- Two of these sandwich each of a gimbal's three motors and carry a frame tube beside it. One shape should serve all six places: 300 a year.
- Datum: motor axis, x toward the tube.
- Motor housing: 62 mm across, M3 threads on a 56 mm circle at 45°. A 46 mm flange turns within the plate's thickness.
- Tube: 25 mm, along x from 42 mm outward, midway between the plates. Clamp halves, 42 mm wide and 8 mm thick, stand at x = 48 and 78 mm.
- Each half has a 3 mm dowel on the centreline, an M3 thread at one side and a 5.5 mm screw head at the other, both 16.5 mm out. The heads are at (48, 16.5) and (78, -16.5).
- A rubber end stop sits on an M3 screw at (39, 0).
- Worst load: 900 N along x, in a hard landing.

With six plates in each aircraft, one flat shape that works either way up saves more than any trimming for each place. I route it from 3 mm G10 laminate.

The plate is a 66 mm disc round the motor, with a tail 44 mm wide that ends at x = 86 mm. A 48 mm eye leaves 1 mm round the turning flange. The narrowest section that carries the whole load runs through the two housing screws nearest the tube. It has about 57 mm², so 900 N makes only 16 MPa. The four housing screws press harder on the laminate, with 900 / (4 × 3 × 3) = 25 MPa. The two clamp dowels press hardest, since they fit closely and take the load before the clamps' screws do: 900 / (2 × 3 × 3) = 50 MPa, still far below its strength. The 3 mm is therefore there for stiffness.

Dowel holes of 3.05 mm place the clamps, and with them the tube, while the screws have 3.4 mm. The heads of the screws that close the clamps stand in 6 mm holes, so they bear on the metal halves and not on the laminate. An 18 mm hole between the clamps saves a little mass.

The model, in CadQuery:

```python
"""Drive plate."""

import cadquery as cq

SIDES = (1, -1)
CLEAR = {2.5: 2.9, 3: 3.4, 4: 4.5, 5: 5.5, 6.35: 6.8}
DOWEL_SLIP = 3.05
HOUSING_BOLT_R = 28
FLANGE_D = 46
BUFFER_R = 39
DRIVE_PLATE_T = 3
DRIVE_PLATE_R = 33
DRIVE_TAIL = 86
DRIVE_CLAMPS = (48, 78)
CLAMP_W = 42
CLAMP_BOLT = 16.5

CLAMP_HEAD_HOLE = 6  # the heads of a clamp's screws stand in the plate on its back
CLAMP_HEADS = [(x, s * CLAMP_BOLT) for x, s in zip(DRIVE_CLAMPS, SIDES)]
CLAMP_BOLTS = [(x, -y) for x, y in CLAMP_HEADS]

tail = cq.Workplane("XY").box(DRIVE_TAIL, CLAMP_W + 2, DRIVE_PLATE_T, centered=(False, True, False))

plate = (
    cq.Workplane("XY")
    .circle(DRIVE_PLATE_R)
    .extrude(DRIVE_PLATE_T)
    .union(tail)
    .edges("|Z")
    .fillet(5)
    .faces(">Z")
    .workplane(origin=(0, 0, DRIVE_PLATE_T))
    .tag("top")
    .hole(FLANGE_D + 2)
    .workplaneFromTagged("top")
    .pushPoints([(sum(DRIVE_CLAMPS) / 2, 0)])
    .hole(18)
    .workplaneFromTagged("top")
    .polarArray(HOUSING_BOLT_R, 45, 360, 4)
    .hole(CLEAR[3])
    .workplaneFromTagged("top")
    .pushPoints([(BUFFER_R, 0), *CLAMP_BOLTS])
    .hole(CLEAR[3])
    .workplaneFromTagged("top")
    .pushPoints(CLAMP_HEADS)
    .hole(CLAMP_HEAD_HOLE)
    .workplaneFromTagged("top")
    .pushPoints([(x, 0) for x in DRIVE_CLAMPS])
    .hole(DOWEL_SLIP)
)

result = plate
```
